When a robot backs onto its dock, a sprung pole presses on this piece and charges the battery: 29.4 V, up to 5 A, up to 10 N at its middle. Each robot has two, one above the other with 22 mm between centres, at opposite polarity.

It is fitted from inside a plastic cover. Two screw bosses end in one plane, 28 mm to each side of the centre, for 3.5 mm thread-forming screws. The cover has a window 37 mm wide and 12 mm high on the same centre. The touching face must lie 17.5 mm outward of the bosses' plane, which brings it just proud of the cover. A wire is soldered on inside, beyond one screw.

The poles rub at every docking, several times a day, and floors are mopped nearby. We need 6,000 a year.

A folded hat brings the face out through the window while its feet stay inside on the bosses. I cut it from 1 mm brass, which conducts, folds and solders well, and plate it with nickel against rubbing and damp.

The strip is 11 mm wide, so it passes the 12 mm window with 0.5 mm each side and keeps 11 mm from its neighbour of opposite polarity. Its section of 11 mm² carries 5 A at under 0.5 A/mm², and the 7.2 mm² left beside the screw hole, on the way to the wire, at about 0.7 A/mm², which is still little.

The face is 36 mm long, but the hat is held only at its screws, 56 mm apart. With 10 N at its middle, at most 10 × 56 / 4 = 140 N mm over a section modulus of 1.83 mm³ gives about 76 MPa. Soft brass can yield near that, so the strip must be half-hard; then it springs back. The legs set the 17.5 mm of reach. The feet run to 40 mm from the centre, 12 mm past each 3.8 mm screw hole, which leaves a tail for the solder joint. Both ends are alike, so it can't be fitted the wrong way round.

The part in build123d (millimetres):

```python
"""Charging contact."""

import math
from build123d import *

WALL = 3
HEM_Z = 36
CONTACT_W = 36
CONTACT_H = 11
CONTACT_T = 1
CONTACT_FACE_Y, CONTACT_FOOT_Y, CONTACT_SCREW_X = 248.5, 231, 28
RING_TOP = 250
STEEL_T = 3
PLATE_T = 4
SHEET_T = 1.5
BASE_Z = HEM_Z + WALL
BASE_TOP = BASE_Z + PLATE_T
CASTOR_H = 95
DECK_TOP = RING_TOP - WALL
BATTERY = (110, 170, 115)
FOAM_FITTED = 3.5
FORK_H = 74
FORK_TOP = BASE_TOP + FORK_H
SHELF_W = 282
SHELF_LIP = 14
SHELF_Z = FORK_TOP + CASTOR_H - BASE_TOP
RISER_W = 200
RISER_FOOT = 35
TOWER_Z = 335
COVER_TOP = BASE_Z + BATTERY[2] + FOAM_FITTED + SHEET_T / 2
COVER_HALF = BATTERY[1] / 2 + 0.7 + SHEET_T / 2
COVER_FOLD = [(-COVER_HALF - 21, BASE_TOP + SHEET_T / 2), (-COVER_HALF, BASE_TOP + SHEET_T / 2), (-COVER_HALF, COVER_TOP)]
SHELF_FOLD = [(-SHELF_W / 2, SHELF_Z - SHELF_LIP), (-SHELF_W / 2, SHELF_Z + SHEET_T / 2)]
RISER_FOLD = [(-RISER_W / 2 - RISER_FOOT, DECK_TOP + STEEL_T / 2), ((STEEL_T - RISER_W) / 2, DECK_TOP + STEEL_T / 2), ((STEEL_T - RISER_W) / 2, TOWER_Z - STEEL_T / 2)]
CONTACT_FOLD = [(-CONTACT_SCREW_X - 12, -CONTACT_T / 2), ((CONTACT_T - CONTACT_W) / 2, -CONTACT_T / 2), ((CONTACT_T - CONTACT_W) / 2, CONTACT_FACE_Y - CONTACT_FOOT_Y - CONTACT_T / 2)]
COVER_FOLD, SHELF_FOLD, RISER_FOLD, CONTACT_FOLD = [half + [(-u, v) for u, v in half[::-1]] for half in (COVER_FOLD, SHELF_FOLD, RISER_FOLD, CONTACT_FOLD)]


def folded(line, t, plane):
    """The section of a sheet that is folded along a middle line, with an inner radius of one thickness."""
    points = [Vector(p) for p in line]
    ways = [(b - a).normalized() for a, b in zip(points, points[1:])]
    pairs = list(zip([ways[0], *ways], [*ways, ways[-1]]))
    lefts = [Vector(-(a + b).Y, (a + b).X) * (t / 2 / (1 + a.dot(b))) for a, b in pairs]
    with BuildSketch(plane) as section:
        with BuildLine():
            Polyline(*[p - n for p, n in zip(points, lefts)], *[p + n for p, n in zip(points, lefts)][::-1], close=True)
        make_face()
        for p, n, (a, b) in list(zip(points, lefts, pairs))[1:-1]:
            inward = n * math.copysign(1, a.cross(b).Z)
            fillet(section.vertices().sort_by_distance(p + inward)[0], t)
            fillet(section.vertices().sort_by_distance(p - inward)[0], 2 * t)
    return section.sketch


with BuildPart() as contact:
    extrude(folded(CONTACT_FOLD, CONTACT_T, Plane.XZ), amount=CONTACT_H / 2, both=True)
    with Locations((-CONTACT_SCREW_X, 0, 0), (CONTACT_SCREW_X, 0, 0)):
        Hole(1.9)

result = contact.part
```
